A switch chip gives off 100 W in a flat rack unit, and this part passes that heat to the air.

Datum: middle of the chip, z = 0 on the thermal pad's top, y along the air flow.
- The pad is 45 x 45 mm.
- About 9 l/s of air arrives at up to 40 °C, ducted to the part's width.
- The cover's ribs hang down to z 19.1.
- Other parts leave room for ±58 mm along the flow and ±100 mm across it.
- Four shoulder screws, 4 mm thick, stand at x ±40, y ±38. Their heads are 7 mm across, with undersides at z 13.2. A spring of 6.2 mm diameter under each head presses on the part with 22 N and needs 9.2 mm of length.
- The part must slide freely on the screws, so that only the springs load the chip.
- 3,000 a year.

Height is scarce and width isn't, so the sink spreads sideways: 151.5 mm wide, 100 mm long and 18.3 mm high, 0.8 mm below the cover's ribs.

Straight fins along the air flow allow an extrusion in aluminium 6063-T6, sawn to length and drilled. The fins are 1.5 mm thick at 5 mm pitch. Their gaps are 3.5 mm wide and 14.3 mm deep, about 4 to 1, which a plain die can hold. The 29 fins offer 29 x 2 x 14.3 x 100 mm = 0.083 m² to the air.

The base is 4 mm thick. It carries heat out from the 45 mm pad, and it leaves the springs exactly their 9.2 mm under the screw heads.

A fin is left out at x ±40. That opens 8.5 mm between its neighbours, enough for the 7 mm heads. Holes of 4.5 mm slide freely on the 4 mm shoulders. The chip's temperature remains to be tested.

CAD program (FreeCAD, mm):

```python
"""Chip heat sink."""

import FreeCAD as App
import Part
from FreeCAD import Vector

BOARD_Z, BOARD_T = 15.4, 2.4
BOARD_TOP = BOARD_Z + BOARD_T
CHIP_H = 3.5
PAD_SET = 0.4  # a thermal pad as squeezed
FIN_T, FIN_PITCH, SINK_TOP = 1.5, 5, 40
SINK_Z, SINK_FINS, SINK_L, SINK_BASE = BOARD_TOP + CHIP_H + PAD_SET, 31, 100, 4
SINK_SCREWS = [(x, y) for x in (-40, 40) for y in (-38, 38)]
SHOULDER_HOLE = 4.5


def finned_block(fins, base, height, length, screws):
    """A fin is left out in each row of screws."""
    xs = [FIN_PITCH * (i - fins // 2) for i in range(fins)]
    width = 2 * xs[-1] + FIN_T
    plate = Part.makeBox(width, length, base, Vector(-width / 2, -length / 2, 0))
    blades = [
        Part.makeBox(FIN_T, length, height, Vector(x - FIN_T / 2, -length / 2, 0))
        for x in xs
        if abs(x) != abs(screws[0][0])
    ]
    block = plate.multiFuse(blades).removeSplitter()
    edges = [
        e
        for e in block.Edges
        if abs(e.tangentAt(e.FirstParameter).y) > 0.99 and e.CenterOfMass.z > base / 2
    ]
    return block.makeFillet(0.5, edges)


holes = [
    Part.makeCylinder(SHOULDER_HOLE / 2, SINK_BASE, Vector(x, y, 0))
    for x, y in SINK_SCREWS
]
result = finned_block(
    SINK_FINS, SINK_BASE, SINK_TOP - SINK_Z, SINK_L, SINK_SCREWS
).cut(holes)
Part.show(result)
```
